Lower cover for a small brush gearbox. X runs from motor axis to spindle (X 26), Z up from the housing's rim.

The housing's 1.4 mm deep recess has ribs that centre end radii of 15.45 and 13.05 mm, 5.3 mm slots through both side walls at X 19, and a 4.2 × 4.5 mm notch at (38.6, 0). Screws of 2 mm enter there and at (19, ±12), (−11, 0).

Carry the spindle's bush, 12 mm across, from Z −1.5 to 2.5, and under it a seal, 11.2 mm across and 1.3 mm high. Its lip hangs 1.1 mm lower, 10 mm across at its root and 9.5 mm at its tip once the spindle has opened it. The brush turns at Z −5.

Two 2 mm pins reach Z −1.9, or −2.4 at longest, at (6.24, 6.49) and (13.63, −1.74). Their gears start at Z 3 and 1.7, with 0.15 mm play.

The bush is pulled down with 30 N. Dusty outside; 200,000 yearly.

The 30 N pull on the bush decides the shape. The bush is pressed into a 15 mm collar and stops on a shoulder, so the pull goes into plastic and not into the press fit. Where the collar meets the 1.4 mm plate, a cone 21 mm across and 0.9 mm deep thickens the plate against bending.

Below the shoulder, an 11 mm pocket 1.4 mm deep shuts the seal in under the bush. Its 1.3 mm floor has a 10 mm hole, in which the lip can flex. The collar ends at Z −4.2, 0.8 mm above the brush.

Each pin gets a blind 4 mm boss. The hole narrows to 2.02 mm and ends 0.8 mm below a nominal pin, so the longest pin never props the cover open.

An ABS moulding gives all this in one piece, tabs and ear included. The screw holes are 2.3 mm, loose enough to leave the centring to the housing's ribs.

CAD program (CadQuery, mm):

```python
"""Cover."""

import cadquery as cq
from math import acos, atan2, cos, degrees, dist, radians, sin, tan

SPINDLE_X = 26
MOTOR_END_R = 16.6
SPINDLE_END_R = 14.2
DECK_Z = 13
EDGE_R, BLEND_R = 0.5, 0.3
DRAFT, PIN_DRAFT = 1, 0.5
LIP = 1  # stepped seam
ROOT_R = 0.4
LEAD_IN = 0.3
COVER_T = 1.4
COVER_PLAY = 0.15  # between the crush ribs
TAB_X = 19
TAB_W = 5
COVER_SCREW_Y, REAR_SCREW_X, NOSE_SCREW_X = 12, -11, 38.6  # three of the screws surround the spindle
NOSE_SCREW = (NOSE_SCREW_X, 0)
COVER_SCREWS = [(TAB_X, -COVER_SCREW_Y), (TAB_X, COVER_SCREW_Y), (REAR_SCREW_X, 0), NOSE_SCREW]
SCREW_CLEAR, EAR_W = 2.3, 4.2
COLLAR_D, COLLAR_Z, COLLAR_FLOOR, COLLAR_HOLE = 15, -4.2, 1.3, 10
SKIRT_D, SKIRT_H = 21, 0.9  # thickens the cover where a pull on the brush bends it
# Toothing: teeth, module, shift
PINION, FIRST_WHEEL = (9, 0.5, 0.4), (27, 0.5, -0.4)
FIRST_PINION, SECOND_WHEEL = (10, 0.5, 0.4), (34, 0.5, -0.4)
SECOND_PINION, OUTPUT_WHEEL = (9, 0.6, 0.4), (32, 0.6, 0)
NYLON_SWELL = 0.06  # room in the second mesh for its wheel to grow in damp air
END_PLAY = 0.15  # at each end of a gear
FIRST_WHEEL_Z = 3
SECOND_FOOT_Z = 1.7
GEAR_BORE = 2.1
SECOND_ANGLE = 188  # from the spindle to the second gear
PIN_D = 2
PIN_L = 14
PIN_SLIP_D = 2.02
PIN_END_GAP = 0.8
PIN_FLOOR = 0.9
PIN_BOSS_D, PIN_BUMP_Z = 4, -3.8
BUSH_D = 12
BUSH_Z = -1.5
BUSH_PRESS, BUSH_CHAMFER = 0.08, 0.15
SEAL_SEAT_D = 11
PIN_TOP_Z = DECK_Z - PIN_FLOOR
PIN_Z = PIN_TOP_Z - PIN_L
PIN_HOLE_Z = PIN_Z - PIN_END_GAP
SEAL_Z = COLLAR_Z + COLLAR_FLOOR


def polar(centre, radius, angle):
    return centre[0] + radius * cos(radians(angle)), centre[1] + radius * sin(radians(angle))


def heading(a, b):
    return degrees(atan2(b[1] - a[1], b[0] - a[0]))


def centre_distance(pinion, wheel):
    pinion_teeth, module, pinion_shift = pinion
    wheel_teeth, _, wheel_shift = wheel
    return module * ((pinion_teeth + wheel_teeth) / 2 + pinion_shift + wheel_shift)


def apex(a, from_a, b, from_b):
    """The point left of the line a to b, at these distances from its ends."""
    base = dist(a, b)
    return polar(a, from_a, heading(a, b) + degrees(acos((from_a**2 + base**2 - from_b**2) / (2 * from_a * base))))


MOTOR_AT, SPINDLE_AT = (0, 0), (SPINDLE_X, 0)
SECOND_AT = polar(SPINDLE_AT, centre_distance(SECOND_PINION, OUTPUT_WHEEL) - (GEAR_BORE - PIN_D) / 2, SECOND_ANGLE)
FIRST_AT = apex(MOTOR_AT, centre_distance(PINION, FIRST_WHEEL),
                SECOND_AT, centre_distance(FIRST_PINION, SECOND_WHEEL) + NYLON_SWELL)


def boss(d, root_z, tip_z, at=(0, 0), draft=0):
    """A round boss, d across at its tip and wider at its root by the draft."""
    height = abs(tip_z - root_z)
    root, up = cq.Vector(*at, root_z), cq.Vector(0, 0, tip_z - root_z)
    if draft:
        return cq.Solid.makeCone(d / 2 + height * tan(radians(draft)), d / 2, height, root, up)
    return cq.Solid.makeCylinder(d / 2, height, root, up)


def bore(d, mouth_z, end_z, at=(0, 0), draft=0, lead_in=0):
    """A hole, d across at its end, with a 45 degree lead-in at its mouth."""
    hole = boss(d, mouth_z, end_z, at, draft)
    if lead_in:
        mouth, inward = cq.Vector(*at, mouth_z), cq.Vector(0, 0, end_z - mouth_z)
        hole = hole.fuse(cq.Solid.makeCone(d / 2 + lead_in, d / 2 - lead_in, 2 * lead_in, mouth, inward))
    return hole


def case_outline(inset=0):
    """The case in plan: a round end about each main axis, joined by tangents."""
    lean = degrees(acos((MOTOR_END_R - SPINDLE_END_R) / SPINDLE_X))
    rear_r, front_r = MOTOR_END_R - inset, SPINDLE_END_R - inset
    return (
        cq.Workplane("XY")
        .moveTo(*polar(SPINDLE_AT, front_r, -lean))
        .threePointArc(polar(SPINDLE_AT, front_r, 0), polar(SPINDLE_AT, front_r, lean))
        .lineTo(*polar(MOTOR_AT, rear_r, lean))
        .threePointArc(polar(MOTOR_AT, rear_r, 180), polar(MOTOR_AT, rear_r, -lean))
        .close()
        .val()
    )


# The tabs' inner corners lie nearer the middle than SPINDLE_END_R, the outer ones beyond it
inner_corners = cq.selectors.BoxSelector(
    (TAB_X - TAB_W, -SPINDLE_END_R, -1), (TAB_X + TAB_W, SPINDLE_END_R, 1)
)
plan = (
    cq.Sketch()
    .face(case_outline())
    .push([(TAB_X, 0)])
    .rect(TAB_W, 2 * MOTOR_END_R, mode="i")
    .reset()
    .face(case_outline(LIP + COVER_PLAY))
    .clean()
    .vertices(inner_corners)
    .fillet(BLEND_R)
    .reset()
    .push([NOSE_SCREW])
    .circle(EAR_W / 2)
    .reset()
    .clean()
)
cover = cq.Workplane("XY").placeSketch(plan).extrude(COVER_T, taper=DRAFT)

# Collar: the bush stops on a shoulder and shuts the seal in above the floor
skirt = cq.Solid.makeCone(COLLAR_D / 2, SKIRT_D / 2, SKIRT_H, cq.Vector(*SPINDLE_AT, -SKIRT_H))
cover = (
    cover.union(boss(COLLAR_D, 0, COLLAR_Z, SPINDLE_AT, DRAFT))
    .union(skirt)
    .cut(bore(BUSH_D - BUSH_PRESS, COVER_T, BUSH_Z, SPINDLE_AT, lead_in=LEAD_IN))
    .cut(bore(SEAL_SEAT_D, BUSH_Z, SEAL_Z, SPINDLE_AT, DRAFT, BUSH_CHAMFER))
    .cut(bore(COLLAR_HOLE, SEAL_Z, COLLAR_Z, SPINDLE_AT, DRAFT))
)

# Seats that hold the pins' lower ends and carry the gears
for at, gear_foot in ((FIRST_AT, FIRST_WHEEL_Z), (SECOND_AT, SECOND_FOOT_Z)):
    cover = (
        cover.union(boss(PIN_BOSS_D, COVER_T, gear_foot - END_PLAY, at, DRAFT))
        .union(boss(PIN_BOSS_D, 0, PIN_BUMP_Z, at, DRAFT))
        .cut(bore(PIN_SLIP_D, gear_foot - END_PLAY, PIN_HOLE_Z, at, PIN_DRAFT, LEAD_IN))
    )
first_roots = cq.selectors.BoxSelector(
    (FIRST_AT[0] - 0.1, FIRST_AT[1] - 0.1, -0.1), (FIRST_AT[0] + 0.1, FIRST_AT[1] + 0.1, COVER_T + 0.1)
)
cover = cover.edges(first_roots).fillet(ROOT_R)
cover = cover.edges("%CIRCLE").filter(lambda edge: abs(edge.Center().z - PIN_BUMP_Z) < 0.01).fillet(EDGE_R)

# Screw holes
screw_holes = cq.Workplane("XY").pushPoints(COVER_SCREWS).circle(SCREW_CLEAR / 2).extrude(COVER_T)
result = cover.cut(screw_holes)
```
